Each corner of a module-cleaning robot has a guide roller that hangs beside the module's edge. This part holds its fixed pin. Datum: the axle's centre, on the end plate's inner face.

- An axle housing is screwed to the plate here: 42 mm spigot with an O-ring that stands out to 42.8 mm, 68 mm flange, four M5 screws, square on a 56 mm circle. This part may be clamped under the flange, taking up 6 mm.
- The roller's pin is upright, directly below the axle's line. Its collar ends 54 below the datum, and it takes an M8 bolt from above.
- The pin stands 54 inward, and must be settable from 52 to 64.
- The tyre's face is 98 inward.
- Loads along the axle's direction: 250 N at 252 below the datum (a hand), or 930 N at 75 below (a jam).
- Outdoors, in sand and dew. 2,000 a year.

The 6 mm under the flange set the sheet, so a hand at the roller's end decides its width. Its lever to the middle of the foot is 201 mm, so 250 N makes 50 N m. Beside the pin's slot, 84 x 6 mm sheet keeps 452 mm³ of section modulus: 111 MPa, against 193 yield for 5052-H32. The jam's 930 N acts only 24 mm below the foot and makes less than half that moment.

The part is a plain angle, laser-cut and bent once at an inner radius of 9 mm, which this alloy takes without cracking. Its upright leg lies under the axle housing's flange and uses the same four screws. Its 43.5 mm bore lets the spigot's O-ring pass untouched.

The foot reaches 84 inward, 14 short of the tyre. Its 8.6 mm slot gives the pin 12 mm of setting. Corners are rounded to 24, and the bracket is tumbled and anodised.

CAD program (build123d, mm):

```python
"""Guide bracket. The end plate's inner face is x = 0 and inward is -x; z points up, and the axle's centre is at z = 60."""

import math
from build123d import *

BEND = 1.5  # inner radius of a bend, in thicknesses
WHEEL_D = 120
AXLE_Y = WHEEL_D / 2
HOUSING_FLANGE = 68
HOUSING_PCD = 56
BRACKET_BORE = 43.5
HOUSING_HOLES = [(x * HOUSING_PCD / math.sqrt(8), y * HOUSING_PCD / math.sqrt(8)) for x in (-1, 1) for y in (-1, 1)]
ROLLER_Z = -54
GUIDE_T, GUIDE_W, GUIDE_CORNER, GUIDE_Y, GUIDE_REACH, GUIDE_SLOT = 6, 84, 24, 6, 84, 12  # for 250 N at the roller's end


def bent(line, thickness, width):
    """A strip bent square at the shop's inner radius; the line follows its middle in the XZ plane."""
    p = [Vector(*corner) for corner in line]
    left = [Vector(a.Y - b.Y, b.X - a.X).normalized() * thickness / 2 for a, b in zip(p, p[1:])]
    shifts = [left[0], *[a + b for a, b in zip(left, left[1:])], left[-1]]
    with BuildPart() as strip:
        with BuildSketch(Plane.XZ) as section:
            Polygon(*[a - s for a, s in zip(p, shifts)], *[a + s for a, s in zip(p, shifts)][::-1], align=None)
            for k in range(1, len(p) - 1):
                inside = shifts[k] if left[k - 1].cross(left[k]).Z > 0 else -shifts[k]
                fillet(section.vertices().sort_by_distance(p[k] + inside)[0], BEND * thickness)
                fillet(section.vertices().sort_by_distance(p[k] - inside)[0], (BEND + 1) * thickness)
        extrude(amount=width / 2, both=True)
    return strip.part


GUIDE_LINE = [(-GUIDE_T / 2, AXLE_Y + HOUSING_FLANGE / 2), (-GUIDE_T / 2, GUIDE_Y + GUIDE_T / 2), (-GUIDE_REACH, GUIDE_Y + GUIDE_T / 2)]

with BuildPart() as bracket:
    add(bent(GUIDE_LINE, GUIDE_T, GUIDE_W))
    fillet(bracket.edges().filter_by(Axis.X).group_by(Axis.Z)[-1], GUIDE_CORNER)
    fillet(bracket.edges().filter_by(Axis.Z).group_by(Axis.X)[0], GUIDE_CORNER)
    with BuildSketch(Plane.YZ):
        with Locations((0, AXLE_Y)):
            Circle(BRACKET_BORE / 2)
            with Locations(*HOUSING_HOLES):
                Circle(2.75)
    extrude(amount=-GUIDE_T, mode=Mode.SUBTRACT)
    with BuildSketch(Plane.XY.offset(GUIDE_Y)):  # the side play is set in this slot
        with Locations((ROLLER_Z - GUIDE_SLOT / 2 + 2, 0)):
            SlotCenterToCenter(GUIDE_SLOT, 8.6)
    extrude(amount=GUIDE_T, mode=Mode.SUBTRACT)

result = bracket.part
```
